Needed: five a year, one for each robot hand. This is the centre shaft of the reducer that swings the thumb. It stands still while the gears turn round it.

Heights run along the axis:

- Housing: a blind room whose floor lies at 5.5, with a 1.20 mm hole through to 7.1. The shaft is held only here.
- Crown gear: bore 1.53 mm, from 3.2 to 5.3. Its pinion pushes it sideways with 2.4 N and toward lower heights with about 1.6 N.
- First sun gear, fixed to the crown: bore 1.6 mm, ending at −0.9. The crown's thrust can be taken there.
- Second sun gear: bore 1.6 mm, starting at −1.25. Between the suns lies a hole of 2.5 mm.
- The thumb's link has a hole of 1.65 mm from −5.2 down.
- Greased, indoors.

The crown needs a bearing and something to push against, and at its centre only this shaft stands still. The 0.35 mm gap between the two suns is the one place for a thrust face. So the shaft has a collar there, 2.3 mm across and 0.27 mm thick, which leaves 0.03 mm to the first sun and 0.05 mm to the second.

The main length is 1.5 mm, a running fit in the crown. At the housing it steps down to 1.22 mm and is pressed into the 1.20 mm hole up to the shoulder, which sets the collar's height without measuring. Since the collar sits in the middle, crown and sun go on from this thinner end before the shaft is pressed in.

The far end reaches to −6.9, into the link's hole, but has air all round and carries nothing. 42CrMo4 is turned in one piece; the long end behind the collar is cut with a narrow blade.

The part in OpenSCAD (millimetres):

```openscad
// Swing shaft. Pressed into the housing up to its shoulder.

$fn = 96;

SHAFT = 1.5;
WHEEL_SEAT = 1.2;
SMALL_LEAD = 0.15;
SWING_SHAFT_END = -6.9;
SWING_COLLAR_D = 2.3;
SWING_COLLAR_Z = [-1.2, -0.93];  // the collar bears the crown's thrust, through the sun
DRUM_Z = [-6.8, 7.1];
SWING_ROOM_TOP = 5.5;

seat_d = WHEEL_SEAT + 0.02;

rotate_extrude()
    polygon([
        [0, SWING_SHAFT_END],
        [SHAFT / 2, SWING_SHAFT_END],
        [SHAFT / 2, SWING_COLLAR_Z[0]],
        [SWING_COLLAR_D / 2, SWING_COLLAR_Z[0]],
        [SWING_COLLAR_D / 2, SWING_COLLAR_Z[1]],
        [SHAFT / 2, SWING_COLLAR_Z[1]],
        [SHAFT / 2, SWING_ROOM_TOP],
        [seat_d / 2, SWING_ROOM_TOP],
        [seat_d / 2, DRUM_Z[1] - SMALL_LEAD],
        [seat_d / 2 - SMALL_LEAD, DRUM_Z[1]],
        [0, DRUM_Z[1]]
    ]);
```
